- Covers the wiring of rail-mounted switchgear in a charging pedestal, and leaves only the devices' fronts in reach once the door is open.
- Datum: the mounting plate's face and centreline; heights from the ground.
- Supports: M5 pillars 55 mm high at (±65, 262) and (±66, 862).
- Device fronts are 45 mm high and stand 73.5 mm off the plate. Rows: 124.6 wide at 315; 106.8 at 490 and 640; two of 35.6 at 790, centred at ±35.6.
- The devices' shoulders, with terminal screws, are 51.5 mm off the plate. The devices' bodies reach from 272 to 886 mm up.
- An insulating cover lies round the fronts at 315, from 228 to 357.5 mm up, with its face 53.6 mm off the plate. Its screws' heads stand 56 mm off the plate and reach 249.8 mm up.
- Wires run beside the devices at ±68 and cross outward close to the plate.
- Drain hoses leave 160 mm of width.
- A 12 mm finger must not touch live parts. Service staff take it off by hand tool.
- 1,500 a year.

This is a light cover that must be stiff enough not to be pushed onto terminals. I fold it from 1 mm galvanised steel. Laser cutting makes the windows, and two long folds stiffen the sheet.

It lies on the pillars, 3.5 mm over the devices' shoulders and 1.4 mm over the insulating cover, and the fronts stand 17.5 mm out through it, so every toggle can be worked. Each window is 1 mm larger than its row both ways. That leaves 0.5 mm a side, far too little for a finger. The row at 790 has two windows, as there is no front to reach between its devices.

The guard runs from 252 to 892 mm up, past the devices' bodies at both ends. Its lower edge stays 2.2 mm above the heads of the insulating cover's screws, which would foul a longer guard. It is 156 mm wide, which clears the hoses. Its sides are 36 mm deep and stop 20 mm short of the plate, so that wires can cross under them. A finger could enter that gap or the open ends, so reach from there is still to be tested.

CAD program (OpenSCAD, mm):

```openscad
// Guard. x = 0 is the centreline and y the height from the ground;
// z = 0 is the guard's outer face, 56 mm off the mounting plate's face.

$fn = 96;

POLE = 17.8;
NOSE_H = 45;
SIDE_X = [-2 * POLE, 2 * POLE];  // the columns of devices for sockets A and B

// rows of devices, far enough apart to bow a link into its terminals
SUPPLY = 315;
BREAKERS = 490;
METERS = 640;
CONTACTORS = 790;

// [height of the row, left end, right end]
NOSES = [
    [SUPPLY, -3.5 * POLE, 3.5 * POLE],
    [BREAKERS, -3 * POLE, 3 * POLE],
    [METERS, -3 * POLE, 3 * POLE],
    for (x = SIDE_X) [CONTACTORS, x - POLE, x + POLE]
];

GUARD_T = 1;
GUARD_W = 156;
GUARD_Z = 252;
GUARD_TOP = 892;
GUARD_SIDE = 36;
PILLARS = [for (p = [[65, 262], [66, 862]], k = [-1, 1]) [k * p[0], p[1]]];

half = GUARD_W / 2 - 2 * GUARD_T;  // from the middle to the start of a bend
eps = 0.01;


// Area under a sheet with bends of radius r, down to y = -depth.
module bent(r, depth) {
    hull() {
        for (x = [-half, half])
            translate([x, -2 * GUARD_T]) circle(r);
        translate([-half - r, -depth])
            square([2 * (half + r), depth - 2 * GUARD_T]);
    }
}

// Cross-section of the sheet with its two flanges.
module section() {
    difference() {
        bent(2 * GUARD_T, GUARD_SIDE);
        bent(GUARD_T, GUARD_SIDE + eps);
    }
}

// Round holes.
module discs(points, d) {
    for (p = points)
        translate(p) circle(d = d);
}

// DIN 43880 windows
module windows() {
    r = 0.5;
    for (n = NOSES)
        translate([(n[1] + n[2]) / 2, n[0]])
            offset(r = r)
                square([n[2] - n[1] + 1 - 2 * r, NOSE_H + 1 - 2 * r], center = true);
}

module guard() {
    difference() {
        translate([0, GUARD_TOP, 0])
            rotate([90, 0, 0])
                linear_extrude(GUARD_TOP - GUARD_Z)
                    section();
        translate([0, 0, -GUARD_T - eps])
            linear_extrude(GUARD_T + 2 * eps) {
                discs(PILLARS, 6);
                windows();
            }
    }
}

guard();
```
